Job: join a landing leg to the belly of a drone, so that a bent leg can be changed from outside.

Datum: the point where the leg's axis meets the flat, level belly. The leg leans outward by 14 degrees from the vertical.

- Belly: four M4 threads, 9 mm to each side of the datum across the machine and 24.5 mm fore and aft. They are reached from below.
- Leg: tube of 25.4 x 1.2 mm. Its end lies 16 mm down the axis, and a 5.5 mm hole crosses it fore and aft, 37 mm down.

Worst load: a hard landing pushes 1.6 kN up the leg; in flight the leg hangs from the socket with part of the hopper. Wet mud is normal. Build 200 a year.

The leg's push should go into solid metal, not through a bolt. So the 25.5 mm bore ends in a floor 16 mm below the belly, on which the tube stands: 1,600 N on its 91 mm² ring is 18 MPa. The M5 cross bolt only keeps the leg in, and carries it in flight.

The bore grips 32 mm of tube. Outside, the barrel is 33 mm across and flares to 39 mm at the flange, where bending is greatest.

Barrel, flare and bore share one axis, so 6061 bar is turned. The top is then milled on an angle plate at 14 degrees, which makes the flange lie flat on the belly. The flange is about 62 mm long fore and aft, and trimmed to 46 mm across. Its screw seats are milled parallel to the belly, 5 mm thick at the screws, so the heads bear evenly. A jig places the cross hole; anodising resists the mud.

The model, in CadQuery:

```python
"""Leg socket. The origin is the datum, but z runs up the leg's axis: the belly, level on the drone, slopes down here by 14 degrees toward +x, the outboard side."""

import math
import cadquery as cq


def sin(degrees):
    return math.sin(math.radians(degrees))


def cos(degrees):
    return math.cos(math.radians(degrees))


CLEAR = {3: 3.4, 4: 4.5, 5: 5.5, 6: 6.6}
LEG_SPLAY = 14
LEG_D = 25.4
LEG_SOCKET_L, LEG_SOCKET_FLOOR, LEG_SOCKET_BOLT = 48, 16, 37
LEG_FLANGE_D, LEG_FLANGE_W, LEG_FLANGE_T, LEG_FLANGE_STEP, LEG_FLANGE_SCREW = 62, 46, 5, 20, (9, 24.5)  # its screws go in from below, into clinch nuts
TEE_D = 33
LEG_SOCKET_OUTSIDE = [(-LEG_SOCKET_L, TEE_D - 1.6), (0.8 - LEG_SOCKET_L, TEE_D), (-28, TEE_D), (-8, 39), (-8, LEG_FLANGE_D), (6, LEG_FLANGE_D)]
LEG_SOCKET_ROOM = [(-LEG_SOCKET_L, LEG_D + 1.7), (0.8 - LEG_SOCKET_L, LEG_D + 0.1), (-LEG_SOCKET_FLOOR, LEG_D + 0.1)]


def turned(rows):
    """Revolves rows of (place along the axis, diameter) as a solid body."""
    rows = [(rows[0][0], 0), *rows, (rows[-1][0], 0)]
    section = cq.Workplane("XZ").polyline([(d / 2, at) for at, d in rows]).close()
    return section.revolve(360, (0, 0), (0, 1))


BELLY_ON_LEG = cq.Plane(origin=(0, 0, 0), xDir=(cos(LEG_SPLAY), 0, -sin(LEG_SPLAY)), normal=(sin(LEG_SPLAY), 0, cos(LEG_SPLAY)))
belly = cq.Workplane(BELLY_ON_LEG)

above = belly.circle(LEG_FLANGE_D).extrude(20)

# flanks and screw holes of the flange
flanks = belly.rarray(LEG_FLANGE_W + 12, 1, 2, 1).rect(12, LEG_FLANGE_D).extrude(-16)
screws = (
    belly.rarray(2 * LEG_FLANGE_SCREW[0], 2 * LEG_FLANGE_SCREW[1], 2, 2)
    .circle(CLEAR[4] / 2)
    .extrude(-16)
)

# level seats for the heads
seats = (
    belly.workplane(offset=-LEG_FLANGE_T)
    .rarray(1, 2 * LEG_FLANGE_STEP + 12, 1, 2)
    .rect(LEG_FLANGE_D, 12)
    .extrude(-12)
)

bolt = (
    cq.Workplane("XZ")
    .center(0, -LEG_SOCKET_BOLT)
    .circle(CLEAR[5] / 2)
    .extrude(TEE_D, both=True)
)

result = (
    turned(LEG_SOCKET_OUTSIDE)
    .cut(turned(LEG_SOCKET_ROOM))
    .cut(above)
    .cut(flanks)
    .cut(screws)
    .cut(seats)
    .cut(bolt)
)
```
